Drivers grease a universal joint every day of use, and must reach it without tools through the top of its guard. This is the cover of that opening. Datum: the hinge's axis, which lies level across the guard.

- The guard's two side sheets are 204 mm apart over their outer faces. Each has an M10 hinge bolt.
- Their top edges are 18 mm above the hinge and run 215 mm forward; their upper rear edges are 18 mm behind it. The corner between them is rounded to 21 mm.
- The rear edges end 21 mm under the hinge, where the side sheets step back to the guard's back sheet. This is 2.5 mm thick, its outer face is 32 mm behind the hinge, and it rises 20.5 mm above the hinge.
- Shut, the cover must stay down by its own weight and leave no gap for fingers at the sides.
- Open, it must stop upright.
- Rain, chips, constant shaking.
- Make 300 a year.

The cover is a shallow channel of 2.5 mm S235, laser-cut and bent twice. Its top rests on the side sheets, and two 50 mm skirts hang outside them and cover the joint.

Inside, the skirts are 209 mm apart, which leaves 2.5 mm at each side. This equals the inside radius of the bends, so the upper edges of the side sheets don't foul the corners.

The hinge holes are 11 mm, in the skirts, 18 mm under the top's inner face. Most of the length, 215 mm, lies ahead of the hinge, so weight keeps the lid shut.

The other 20 mm is a tail behind the hinge. When the lid stands upright, the tail has swung down and its inner face, 18 mm from the hinge, meets the rear edges of the side sheets. That is the stop, with no added part. Without fits, the lid is painted all over.

From the bend down, both skirts run 12 mm further back than the tail, to 32 mm behind the hinge. If they ended level with it, a gap 9.5 mm wide and 41 mm high would stay open at each side, between the skirt's rear end and the guard's back sheet, and a finger could enter it. The skirts hang outside the side sheets, so they still swing free.

A 9.5 mm slot also runs across the top, between the tail's end and the back sheet, and a finger can enter there. A longer tail can't close it: the tail's upper corner swings 28.6 mm from the hinge, and the back sheet's inner face is at 29.5 mm. So the guard's designer is asked to weld a flat strip, 10 x 3 mm and 204 mm long, on the back sheet's upper edge, from 32 to 22 mm behind the hinge. It leaves a 2 mm slot, and the upright lid, whose outer face is then 20.5 mm behind the hinge, clears it by 1.5 mm.

Over the skirts' rear ends the strip leaves 5 mm, too narrow for a finger. It is a part of the guard, so the model below doesn't show it. Until it is welded on, the slot across the top stays open.

The part in CadQuery (millimetres):

```python
"""Shield lid. Its hinge lies on the y axis."""

import cadquery as cq

M10_HOLE = 11
SHIELD_T = 2.5
SHIELD_BEND = 2.5
SHIELD_W = 204
SHIELD_L = 247
LID_SKIRT, LID_PIVOT, LID_DROP, LID_TAIL = 50, 32, 18, 20  # skirt, from the middle of the top sheet; hinge, from the guard's back and under the lid's top; top's length behind the hinge
LID_W = SHIELD_W + 2 * (SHIELD_T + SHIELD_BEND)

length = LID_TAIL + SHIELD_L - LID_PIVOT
bottom = LID_DROP + SHIELD_T / 2 - LID_SKIRT


def block(width, top, radius):
    """A block from the skirt's lower edge to top, with its upper long edges rounded."""
    return (
        cq.Workplane("XY", origin=(-LID_TAIL, 0, bottom))
        .box(length, width, top - bottom, centered=(False, True, False))
        .edges("|X and >Z")
        .fillet(radius)
    )


outside = block(LID_W, LID_DROP + SHIELD_T, SHIELD_BEND + SHIELD_T)
inside = block(LID_W - 2 * SHIELD_T, LID_DROP, SHIELD_BEND)
# From the bend down, the skirts run on behind the tail, as far as the guard's back
skirt_ends = (
    cq.Workplane("XY", origin=(-LID_PIVOT, 0, bottom))
    .pushPoints([(0, side * (LID_W - SHIELD_T) / 2) for side in (-1, 1)])
    .box(LID_PIVOT - LID_TAIL, SHIELD_T, LID_DROP - SHIELD_BEND - bottom, centered=(False, True, False))
)
hinge_hole = cq.Workplane("XZ").circle(M10_HOLE / 2).extrude(LID_W, both=True)

result = outside.cut(inside).union(skirt_ends).cut(hinge_hole)
```
